- Side member for the end leg of a busway elbow, on the inside of the bend. Two per section, 2,000 a year.
- Datum: the leg's corner on the stack's centre line; x toward the open end, y outward, z = 0 at half height.
- It bears on an insulated busbar stack 57 mm high, whose face is at y = 15. At the bend the stack's surface has a radius of 5.5 mm.
- The next side member meets it square at the corner.
- Covers seat at z = ±31 and stop at x = 390. Their ribs start at y = 46; their 6.2 mm holes are at y = 35, x = 90, 330 and 367.5.
- A foam cord of 3 mm runs under each cover at y = 20, round the corner.
- An earth plate is welded on at the open end. It needs a square face at x = 391.5 and a flat lap at y = 21, 12 mm long and 45 mm high. Its tongue is 53 mm high over all, with 4 mm chamfers above and below the lap.
- A short circuit pushes outward with 31 kN/m. Earth current passes along the part.

The worst bolt takes at most the load of the 240 mm between holes: 31 x 240 / 2 flanges = 3.7 kN, which an M6 of class 8.8 bears in shear. That allows just three holes along each flange.

The section is a 6063-T6 extrusion, a channel open outward. Its 6 mm web runs from the stack at y = 15 to the earth plate's lap at y = 21. The 4 mm flanges leave 54 mm between them, so the 53 mm tongue fits inside. Their 4 mm root fillets leave 46 mm of flat web for the 45 mm lap, and the tongue's chamfers clear them.

One end is sawn at 45° for the corner weld. The other is faced square at x = 391.5, so that the plate lands on the ends of both flanges, 1.5 mm clear of the covers.

Inside the bend, the web's edge has an 8 mm radius to stay off the stack. The cord's groove is 3.2 mm wide and 2 mm deep, which squeezes the cord by a third. Its corner is recut on a 9 mm radius.

The part in CadQuery (millimetres):

```python
"""Inner end channel."""

import cadquery as cq

OFFSET = 500
LEG = 390  # to the housing's end
WIDTH = 128
HEIGHT = 114
WALL = 3
TRAY = 23  # depth inside the rims
RIB_AT = 46
PROFILE_R = 0.5
COVER_HIGH = WALL + TRAY
ROOM_HIGH = HEIGHT - 2 * COVER_HIGH
BARS = 4
BAR_THICK = 6
FILM = 0.5  # two layers of 0.25
WRAP = 0.5  # two turns of 0.25 round the whole stack
LINER = 0.5  # thickness
STACK_PITCH = BAR_THICK + 2 * FILM
STACK_HALF = BARS / 2 * STACK_PITCH + WRAP + LINER
WEB, FLANGE, FLANGE_R = 6, 4, 4  # the web bears a short circuit even where welding has softened it
WEB_IN = STACK_HALF
WEB_OUT = WEB_IN + WEB
FLANGE_PLAY = 2  # to the cover's rib, for the scatter of stack and weldments
FLANGE_EDGE = RIB_AT - FLANGE_PLAY
NOSE_R = 8  # on the webs inside each elbow, clear of the stack's bend
CORD, GROOVE_AT, GROOVE_WIDE, GROOVE_DEEP = 3, 20, 3.2, 2  # the seal to each cover
CORD_R = 3 * CORD  # round the elbows
STEP_PLAY = 1.5  # the channels stand so far past covers and blocks; the gap is filled with sealant
STEP_AT = LEG + STEP_PLAY
BLOCK_LONG = 45
BLOCK_AT = LEG - BLOCK_LONG / 2
BOLT_HOLE = 6.2  # covers and flanges are drilled together before coating, clamped on a steel dummy of the stack
BOLT_ROW = 35  # both covers have the same pattern
FIRST_BOLT, END_BOLT = 90, 330


def channel_profile():
    """A length of the extrusion along x."""
    room = (
        cq.Workplane("YZ")
        .center(WEB_OUT + WIDTH / 2, 0)
        .rect(WIDTH, ROOM_HIGH - 2 * FLANGE)
        .extrude(OFFSET)
        .edges("|X")
        .fillet(FLANGE_R)
    )
    grooves = (
        cq.Workplane("YZ")
        .center(GROOVE_AT, 0)
        .rarray(1, ROOM_HIGH - GROOVE_DEEP, 1, 2)
        .rect(GROOVE_WIDE, GROOVE_DEEP)
        .extrude(OFFSET)
    )
    # Grooves and outer corners lie above this level, the room's rounded corners below it
    corner_level = ROOM_HIGH / 2 - FLANGE + PROFILE_R
    return (
        cq.Workplane("YZ")
        .center((WEB_IN + FLANGE_EDGE) / 2, 0)
        .rect(FLANGE_EDGE - WEB_IN, ROOM_HIGH)
        .extrude(OFFSET)
        .cut(room)
        .cut(grooves)
        .edges("|X")
        .filter(lambda e: abs(e.Center().z) > corner_level or e.Center().y > BOLT_ROW)
        .fillet(PROFILE_R)
    )


# Sawn to the plan, with a mitre at the elbow
plan = (
    cq.Workplane("XY")
    .polyline([(0, 0), (STEP_AT, 0), (STEP_AT, RIB_AT), (RIB_AT, RIB_AT)])
    .close()
    .extrude(HEIGHT, both=True)
)
result = channel_profile().intersect(plan)

# The web's nose
nose = (
    cq.Workplane("XY")
    .center(WEB_IN, WEB_IN)
    .rect(2 * NOSE_R, 2 * NOSE_R)
    .extrude(HEIGHT, both=True)
    .cut(
        cq.Workplane("XY")
        .center(WEB_IN + NOSE_R, WEB_IN + NOSE_R)
        .circle(NOSE_R)
        .extrude(HEIGHT, both=True)
    )
)
result = result.cut(nose)

# The cords' grooves, recut through the weld with a radius for the cord to lie on
for level in (ROOM_HIGH / 2 - GROOVE_DEEP, -ROOM_HIGH / 2):
    bend = (
        cq.Workplane("XY", origin=(GROOVE_AT, GROOVE_AT, level))
        .rect(CORD_R, CORD_R, centered=False)
        .extrude(GROOVE_DEEP)
        .cut(
            cq.Workplane("XY", origin=(GROOVE_AT + CORD_R, GROOVE_AT + CORD_R, level))
            .circle(CORD_R - GROOVE_WIDE / 2)
            .extrude(GROOVE_DEEP)
        )
    )
    result = result.cut(bend)

bolts = (
    cq.Workplane("XY")
    .pushPoints([(x, BOLT_ROW) for x in (FIRST_BOLT, END_BOLT, BLOCK_AT)])
    .circle(BOLT_HOLE / 2)
    .extrude(HEIGHT, both=True)
)
result = result.cut(bolts)
```
